- This piece holds a thin cable tube upright on the axis of a robot's elbow joint.
- Datum: a machined face under the inner arm, heights measured upward.
- Arm: a 24 mm bore on the axis, through a web 6.5 mm thick; the recess round the face is 55 mm wide.
- Above the web sits a reducer with eight M4 threads, 6 mm deep, on a 46 mm circle. M4 × 16 screws come from below through this piece and the arm, at 5 N m, and carry 56 N m at the joint.
- Tube: 19.96 mm outside, 19 mm inside, 112 mm long. From 7.5 to 61 mm height it stands in a 21 mm bore that spins at 3,200 rpm, and must not touch it.
- A 13 mm cable bundle enters from below and twists ±150°.
- Yearly need: 4,000.

The tube has 0.52 mm of air round it at 61 mm height, so squareness decides the shape. Spigot, face and tube seat are turned in one set-up.

The spigot is 23.96 mm in the arm's 24 mm bore and 6 mm long, which stops 0.5 mm short of the reducer. The tube presses into a 19.92 mm seat, 0.04 mm tight and 10 mm deep, down to a shoulder. Below the shoulder the bore is 19 mm, flush with the tube's inside, so no edge catches the wires. A 28 mm collar stands 3 mm below the flange, and its mouth is rounded to 2.5 mm where the bundle bends in.

The flange is 54 mm across and 4 mm thick. A 16 mm screw then has 16 − 4 − 6.5 = 5.5 mm in the 6 mm thread. At 5 N m each head presses with about 6.3 kN on 22.6 mm², or 277 MPa, which is why the piece is C45 and not aluminium.

CAD program (CadQuery, mm):

```python
"""Tube flange. Centres the guide tube in arm 1 and stands it square; the harness runs in over its rounded mouth.

z points up and counts from the robot's table: the machined face under the arm, the brief's datum, lies at z = 233.5.
"""

import math
import cadquery as cq

CLEAR = {3: 3.4, 4: 4.5, 5: 5.5, 6: 6.6, 8: 9}  # ISO 273 medium
PLAY = 0.04
LEAD_IN = 0.5
PLATE = 4


def polar(r, angle, centre=(0, 0)):
    return (centre[0] + r * math.cos(math.radians(angle)), centre[1] + r * math.sin(math.radians(angle)))


def circle_of(d, count, start=0, centre=(0, 0)):
    return [polar(d / 2, start + 360 * k / count, centre) for k in range(count)]


ARM1_TOP = 241
OUTPUT_Z = ARM1_TOP - 1
ELBOW_PAD_Z = OUTPUT_Z - 6.5
OUTPUT_SCREWS = circle_of(46, 8, 22.5)
TUBE_D = 20
TUBE_WALL = 0.5
TUBE_SEAT = 10
TUBE_FIT = 0.04
BUSH_LIP = 3
TUBE_Z, TUBE_SPIGOT, TUBE_FLANGE_D, BELL_R = ELBOW_PAD_Z - PLATE, 24, 54, 2.5
TUBE_FLANGE = ([(28, TUBE_Z - BUSH_LIP, TUBE_Z), (TUBE_FLANGE_D, TUBE_Z, ELBOW_PAD_Z), (TUBE_SPIGOT - PLAY, ELBOW_PAD_Z, TUBE_Z + TUBE_SEAT)],
               [(TUBE_D - 2 * TUBE_WALL, TUBE_Z - BUSH_LIP, TUBE_Z), (TUBE_D - PLAY - TUBE_FIT, TUBE_Z, TUBE_Z + TUBE_SEAT)])


def stepped(steps, inside=False):
    """The contour (radius, z) of a row of (diameter, from, to), with a lead-in on each edge that stands out."""
    way, points = (1 if inside else -1), []
    for k, (d, z0, z1) in enumerate(steps):
        free = [not 0 <= n < len(steps) or way * (steps[n][0] - d) > 3 * LEAD_IN for n in (k - 1, k + 1)]
        points += [(d / 2 + way * LEAD_IN, z0), (d / 2, z0 + LEAD_IN)] if free[0] else [(d / 2, z0)]
        points += [(d / 2, z1 - LEAD_IN), (d / 2 + way * LEAD_IN, z1)] if free[1] else [(d / 2, z1)]
    return points


outside, inside = TUBE_FLANGE
(d, z, _), *_ = inside
collar = (
    cq.Workplane("XZ")
    .polyline(stepped(outside) + stepped(inside, True)[:1:-1] + [(d / 2, z)])
    .close()
    .revolve(360, (0, 0, 0), (0, 1, 0))
    .faces("<Z")
    .edges(cq.selectors.RadiusNthSelector(0))
    .fillet(BELL_R)
)
screw_holes = (
    cq.Workplane("XY", origin=(0, 0, TUBE_Z))
    .pushPoints(OUTPUT_SCREWS)
    .circle(CLEAR[4] / 2)
    .extrude(PLATE)
)

result = collar.cut(screw_holes)
```
